Needed: 480 lugs a year, four to a cart, for turning a heavy cart over during assembly and lashing it down for transport.

- The lug sits in the corner between an upright web of 10 mm mild steel and the underside of a level steel band that stands out 60 mm from the web. This corner is the datum. The band's underside is level for 46 mm from the web, then bends up with an outside radius of 14 mm.
- It may not stand out past the band.
- Below the band, 150 mm of the web is free.
- It takes a shackle with a 22 mm pin and a 32 mm jaw; the pin lies along the cart.
- The pull comes outward or downward, never up past the band.
- Load: two lugs may hold the whole cart of 2680 kg, so 13 kN each.
- People walk past it at shin height.

With 13 kN and a 32 mm jaw, a flat plate is enough: S235, 20 mm thick, cut by laser and welded to web and band. The eye is 30 mm, so the 22 mm pin enters easily, and it needs no machining.

The plate is 60 mm wide, flush with the band, and 125 mm high at the web. The eye's centre lies 28 mm from the web and 45 mm under the band, which leaves room for the shackle's ends. Outside the eye 17 mm of plate remains; an outward pull shears 2 x 17 x 20 mm2, at 19 MPa. A downward pull bends the root by 13,000 x 28 N mm, only 7 MPa over its depth of 125 mm.

The outer lower corner carries little, so the edge slants at 45 degrees down to the web. That keeps the long root for the weld. A radius of 30 mm takes the point off the corner that people pass. The upper outer corner has a radius of 14 mm, the same as the band's bend. The band bends away above it, so the point of a square corner would stand bare, almost 6 mm clear of the bend. The weld to the band ends where the bend begins, 46 mm from the web.

CAD program (OpenSCAD, mm):

```openscad
// Lifting lug. Its eye is pulled outward or away from the deck: to turn the frame over, and to lash the cart down. Upright, the cart hangs by its lifting bosses.

$fn = 96;

WIDTH = 2000;
BAND_LOW = 380;
BAND_T = 6;
BAND_BEND = 8;
GIRDER_OUT = 940;
LUG_T = 20;
LUG_EYE = 30;
LUG_EYE_Z = 335;
// its lower edge slants down to the web
LUG_LOW = 255;
LUG_TOE = 5;
LUG_SLANT = 45;
LUG_R = 30;

eps = 0.1;

out = WIDTH / 2 - GIRDER_OUT;
low = LUG_LOW - BAND_LOW;
knee = [out, low + (out - LUG_TOE) * tan(LUG_SLANT)];
corner_r = BAND_T + BAND_BEND;

module outline() {
    hull() {
        polygon([[0, 0], [0, low], [LUG_TOE, low]]);
        translate(knee + [-LUG_R, LUG_R * tan((90 - LUG_SLANT) / 2)])
            circle(LUG_R);
        // the band bends away above this corner
        translate([out - corner_r, -corner_r])
            circle(corner_r);
    }
}

module lug() {
    difference() {
        linear_extrude(LUG_T)
            outline();
        translate([out / 2 - 2, LUG_EYE_Z - BAND_LOW, -eps])
            cylinder(h = LUG_T + 2 * eps, d = LUG_EYE);
    }
}

lug();
```
